Needed: the small box that lifts a motor's power connector off the housing and gives its wires room. Datum: the housing's flat top, at the box's middle; x runs along the motor.

- Connector above: 40 square flange gasket, four M3 at 32 x 32, entering 6.3. Its solder cups hang 6 below the seat.
- The seat may stand 30 above the housing at most.
- Inside: three phase leads and one spare turn of earth lead, all 2.8 thick.
- Leads rise through a 23 x 11 opening at x = -10.5, long side across the motor. In the box, a pressed-in silicone bush lines it and keeps them off its edges, with 21 x 9 left open.
- Two M4 fixing screws at (2, ±11), and one M4 earth screw at (8, 0) that must bond box and housing. The housing is anodised, which insulates; the earth screw's thread in it is bare.
- Flat gasket beneath, 1.5 thick, with an 18.6 x 31.6 window centred at x = 6.5.
- IP65, coolant splash; 6,000 a year.

A380 die casting gives the hollow, four screw bosses and drafted sides in one shot. Milling then finishes only the foot, gasket face and lead slot, before the holes are drilled and tapped.

The box is 26 high with a 5 mm floor. That leaves 15 mm under the solder cups for the earth lead's turn. The corners hold the M3 bosses, and the room between them reaches out to the walls.

Below, an 18 x 31 pad stands 1.2 proud and passes through the gasket's window. Metal meets metal there, so the screws can't crush the gasket, which is squeezed by 0.3. Pad and floor are masked from the paint, and the earth screw therefore bonds the box as well as the lead. The two fixing screws are countersunk from inside, which keeps the floor clear for the wire.

CAD program (CadQuery, mm):

```python
"""Power box. z = 0 lies on the housing. Pad and floor are left bare, so the earth screw bonds the box too."""

from math import radians, tan
import cadquery as cq

DRAFT = 1
SOCKET_TAP = (3, 0.5, 7.3, 8.1)
DRILL_POINT = 140
LEAD_SLOT_X = -156.5
LEAD_SLOT = (23, 11)
BOX_X = -146
BOX_W, BOX_H, BOX_R, BOX_WALL, BOX_BOSS_R = 40, 26, 3, 3, 4
BOX_FLOOR, BOX_CLEAR, BOX_SINK_D = 5, 4.5, 9
BOX_SCREW_AT, EARTH_AT = (2, 11), (8, 0)  # from the middle of the box
PAD_X = 6.5
PAD = (18, 31, 3)
GASKET_T = 1.5
GASKET_SQUEEZE = 0.3
BOX_RIM = GASKET_T - GASKET_SQUEEZE
SOCKET_PITCH = 32


def lean(height, angle=DRAFT):
    return height * tan(radians(angle))


def rounded(width, height, radius):
    return cq.Sketch().rect(width, height).vertices().fillet(radius)


def tapped(tap):
    """The room of a tapped hole that goes down from z = 0."""
    d, pitch, thread, drilled = tap
    core = (d - pitch) / 2
    return (
        cq.Workplane("XZ")
        .polyline([(0, 0), (d / 2, 0), (d / 2, -thread), (core, -thread), (core, -drilled), (0, -drilled - core / tan(radians(DRILL_POINT / 2)))])
        .close()
        .revolve(360, (0, 0, 0), (0, 1, 0))
    )


SOCKET_HOLES = [(i * SOCKET_PITCH / 2, j * SOCKET_PITCH / 2) for i, j in ((1, 1), (-1, 1), (-1, -1), (1, -1))]
BOX_SCREWS = [(BOX_SCREW_AT[0], way * BOX_SCREW_AT[1]) for way in (-1, 1)]
FLOOR_SLOT = (LEAD_SLOT_X - BOX_X, 0)


def socket_block(top, height):
    """The square seat of a receptacle, widening down from the height top."""
    spread = lean(height)
    return (
        cq.Workplane("XY", origin=(0, 0, top - height))
        .placeSketch(rounded(BOX_W + 2 * spread, BOX_W + 2 * spread, BOX_R + spread))
        .extrude(height, taper=DRAFT)
    )


def pocket_section(inset):
    """The pocket's outline, drawn in by inset."""
    w = BOX_W / 2 - BOX_WALL + 0.5 - inset
    b = SOCKET_PITCH / 2 - BOX_BOSS_R - inset
    points = [
        (w, b), (b, b), (b, w),
        (-b, w), (-b, b), (-w, b),
        (-w, -b), (-b, -b), (-b, -w),
        (b, -w), (b, -b), (w, -b),
    ]
    bosses = cq.selectors.BoxSelector((-b - 0.1, -b - 0.1, -1), (b + 0.1, b + 0.1, 1))
    return (
        cq.Sketch()
        .polygon([*points, points[0]])
        .vertices(">X or <X or >Y or <Y")
        .fillet(2 - inset)
        .reset()
        .vertices(bosses)
        .fillet(3 + inset)
        .reset()
    )


def socket_pocket(top, height):
    """The room under a receptacle, between four screw bosses."""
    return (
        cq.Workplane("XY", origin=(0, 0, top - height))
        .placeSketch(
            pocket_section(lean(height, 1.5 * DRAFT)),
            pocket_section(0).moved(cq.Location(cq.Vector(0, 0, height))),
        )
        .loft(ruled=True)
    )


box = (
    socket_block(BOX_H, BOX_H - BOX_RIM)
    .cut(socket_pocket(BOX_H, BOX_H - BOX_FLOOR))
    .edges(cq.selectors.BoxSelector((-BOX_W, -BOX_W, BOX_FLOOR - 0.1), (BOX_W, BOX_W, BOX_FLOOR + 0.1)))
    .fillet(0.6)
)
box = box.union(cq.Workplane("XY", origin=(PAD_X, 0, 0)).placeSketch(rounded(*PAD)).extrude(BOX_RIM))
box = box.cut(cq.Workplane("XY").pushPoints([FLOOR_SLOT]).slot2D(*LEAD_SLOT, 90).extrude(BOX_FLOOR + 1))
box = (
    box.copyWorkplane(cq.Workplane("XY", origin=(0, 0, BOX_FLOOR)))
    .pushPoints(BOX_SCREWS)  # sunk heads leave the floor free for the earth lead
    .cskHole(BOX_CLEAR, BOX_SINK_D, 90)
    .copyWorkplane(cq.Workplane("XY", origin=(0, 0, BOX_FLOOR)))
    .pushPoints([EARTH_AT])
    .hole(BOX_CLEAR)
)
for x, y in SOCKET_HOLES:
    box = box.cut(tapped(SOCKET_TAP).translate((x, y, BOX_H)))

result = box
```
